Our toy driver stands on the table and sits in a car, so his legs must swing 90° at the hips and stay where a child sets them. He is also thrown from the car and falls about 140 mm to the floor, again and again.

The hip line is the datum. The torso's two halves close round it from front and back. Each leg has a slot 4.1 mm wide, and on both sides of it a round eye of 2.92 mm, which reaches at least 3.7 mm from the slot's middle. The legs are 18 mm apart, and the same part must serve left and right.

When he sits, the cockpit's front wall is 28 mm ahead of the hip line, and the seat's rim passes 5 mm below it. Standing, the torso's underside is 10.5 mm below the hip line, and he should look stocky, with big shoes. We mould 400,000 a year.

Friction has to hold the leg, so its pegs are 3.0 mm across in eyes of 2.92 mm. That 0.08 mm is less than moulding scatters, and the fit is set when the mould is tried out. The pegs are 7 mm long over both sides and stay clear of the eyes' ends.

ABS is tough enough for the falls. Leg, pegs and shoe are one moulding, symmetrical about its middle, so it fits either side.

The shank is 3.6 mm thick, with 0.25 mm of air on each side in the slot, and 5.6 mm wide, rounded about the hip so that it can swing. From hip to sole it is 23 mm, which leaves 5 mm to the cockpit's wall. The shoe is 15.2 mm long and 10.6 mm wide. Its heel reaches only 4.2 mm behind the hip line, so it passes over the seat's rim by 0.8 mm.

So thick a shoe would sink as it cools. It is cored from the sole, by a slide, to a wall of about 1.3 mm at the sole, 1.7 mm under the ankle and up to 1.9 mm over the toes. If the hollow's top followed the ankle's outline at the back of the heel, it would widen by 0.1 mm there, catch the slide and leave only 0.9 mm of wall. So its top edge lies 0.4 mm further forward, which frees the slide and keeps that wall at about 1.2 mm.

The part in CadQuery (millimetres):

```python
"""Leg. Hanging from its hip at the origin, with the toes toward -y."""

import math
import cadquery as cq

RIB = 1.2
HIP_D = 5.6
LEG_T = 3.6
LEG_L = 23
FOOT_H = 7
FOOT = [(0, -11), (3.3, -10), (4.9, -6), (5.3, 0), (3.9, 3.2), (0, 4.2)]
PIVOT_D = 3
SECTIONS = 13


def at(outline, z):
    """An outline lifted to one height."""
    return [cq.Vector(x, y, z) for x, y in outline]


def inset(half, by):
    """Half an outline moved inward by so much."""
    row = [cq.Vector(-half[1].x, half[1].y, half[1].z), *half, cq.Vector(-half[-2].x, half[-2].y, half[-2].z)]
    moved = []
    for before, point, after in zip(row, row[1:], row[2:]):
        way = after - before
        run = math.hypot(way.x, way.y)
        moved.append(point + cq.Vector(-way.y, way.x, 0) * (by / run))
    return moved


def ring(half):
    """The closed spline through half an outline and its mirror image."""
    points = [*half, *(cq.Vector(-p.x, p.y, p.z) for p in half[-2:0:-1])]
    n = len(points)
    handles = []
    for i in range(n):
        handle = cq.Vector(0, 0, 0)
        for k, w in ((1, 0.268), (2, -0.072), (3, 0.014)):
            handle = handle + (points[(i + k) % n] - points[(i - k) % n]) * w
        handles.append(handle)
    return cq.Wire.assembleEdges(
        [
            cq.Edge.makeBezier([points[i - 1], points[i - 1] + handles[i - 1], points[i] - handles[i], points[i]])
            for i in range(n)
        ]
    )


def skin(first, corner, last, full):
    """A solid lofted from one ring to another, in a curve that leans toward the corner."""
    rings = []
    for i in range(SECTIONS):
        t = i / (SECTIONS - 1)
        s = 1 - t
        half = []
        for a, k, b in zip(first, corner, last):
            p, q = a + (k - a) * full, b + (k - b) * full
            half.append(a * s**3 + p * (3 * s**2 * t) + q * (3 * s * t**2) + b * t**3)
        rings.append(ring(half))
    return cq.Workplane(obj=cq.Solid.makeLoft(rings))


def foot_form(wall=0.0):
    """The shoe; with a wall, the hollow in its sole."""
    top = FOOT_H - LEG_L
    heel = 0.6 if wall else 0.7  # the hollow narrows up to its top here too, so that the slide comes free
    ankle = [(x * 0.45, y * (0.3 if y < 0 else heel)) for x, y in FOOT]
    if wall:
        return skin(inset(at(FOOT, -LEG_L - 1), wall), inset(at(FOOT, top - 1.8), wall + 0.3), at(ankle, top - 1.7), 0.7)
    return skin(at(FOOT, -LEG_L), inset(at(FOOT, top - 0.3), 0.2), at(ankle, top), 0.75)


top = FOOT_H - LEG_L
foot = foot_form().cut(foot_form(RIB), clean=False)
bar = (
    cq.Workplane("YZ")
    .moveTo(-HIP_D / 2, 0)
    .lineTo(-HIP_D / 2, top - 0.8)
    .lineTo(HIP_D / 2, top - 0.8)
    .lineTo(HIP_D / 2, 0)
    .threePointArc((0, HIP_D / 2), (-HIP_D / 2, 0))
    .close()
    .extrude(LEG_T / 2, both=True)
    .faces("|X")
    .edges("not <Z")
    .fillet(0.8)
)
axles = cq.Workplane("YZ").circle(PIVOT_D / 2).extrude((LEG_T + 3.4) / 2, both=True)  # stub axles

# the spans of the shoe stay separate faces
result = foot.union(bar.union(axles), clean=False)
```
